At the lower end of each porcelain bushing of a 38 kV, 1200 A circuit breaker, a part has to pass the force of two disc springs into the porcelain and keep the conductor central in it; six bushings a breaker make 1800 a year. Measured down from the porcelain's end face, which is Ø100 with an unground, as-fired bore of Ø66, there is first a semiconducting rubber cushion, Ø66 to Ø90 and 2.5 mm thick when pressed, and the Ø30 conductor is plain for 15 mm before its M30 thread begins. The upper spring bears with its Ø31 inner edge and about 4.5 kN, and the cushion must be held at the conductor's potential, in dry air at –30 to +40 °C.

The force arrives at Ø31 and has to leave through a cushion that only starts at Ø66, so this is a thick washer rather than a sheet disc: Ø90, 12 mm deep, and 20 mm deep near the bore. Over the cushion's 2940 mm² the 4.5 kN gives 1.5 MPa.

A Ø61 spigot, 8 mm high, passes the cushion and enters the porcelain by 5.5 mm. It has 2.5 mm of play all round in a bore of Ø66, because a fired bore varies: the usual tolerance on fired porcelain is ±(0.04 × 66 + 1.5) = ±4.1 mm, and in a bore of Ø61.9 a Ø64 spigot would be 2.1 mm too large to enter, while Ø61 still has 0.9 mm to spare. So loose a spigot doesn't centre the washer; at assembly it is centred by an even step all round to the porcelain's Ø100, nominally 5 mm, before the springs are pressed. The Ø30.5 hole slides over the conductor. With the cushion, the washer takes up 14.5 mm, so it sits wholly on the plain shank and not on the thread.

Brass is not magnetic; a steel ring round 1200 A would heat up. It also conducts, which keeps the cushion at the conductor's potential. All faces are round, so it is turned and bored from a sawn slug.

The part in build123d (millimetres):

```python
"""Thrust washer. z = 0 on the face under the cushion, 2.5 mm below the porcelain's end face; z points up into the porcelain."""

import math
from build123d import *

PORCELAIN_BORE = 66
CONDUCTOR_D = 30
THRUST_D = 90
THRUST_T = 12


def outline(corners, plane=Plane.XY):
    """A polygon of corners (u, v) or (u, v, radius)."""
    with BuildSketch(plane) as shape:
        Polygon(*[corner[:2] for corner in corners], align=None)
        for radius in sorted({corner[2] for corner in corners if len(corner) > 2}):
            points = shape.vertices()
            fillet([min(points, key=lambda p: math.dist((p.X, p.Y), corner[:2])) for corner in corners if corner[2:] == (radius,)], radius)
    return shape.sketch


def turn(corners):
    """A body of revolution about z from corners (radius, z) or (radius, z, rounding)."""
    revolve(outline(corners, Plane.XZ), Axis.Z)


bore, spigot = CONDUCTOR_D / 2 + 0.25, PORCELAIN_BORE / 2 - 2.5  # a fired bore may be 4.1 mm under size
with BuildPart() as piece:
    turn([(bore, -THRUST_T), (THRUST_D / 2, -THRUST_T, 5), (THRUST_D / 2, 0, 1), (spigot, 0), (spigot, 8, 1), (bore, 8)])

result = piece.part
```
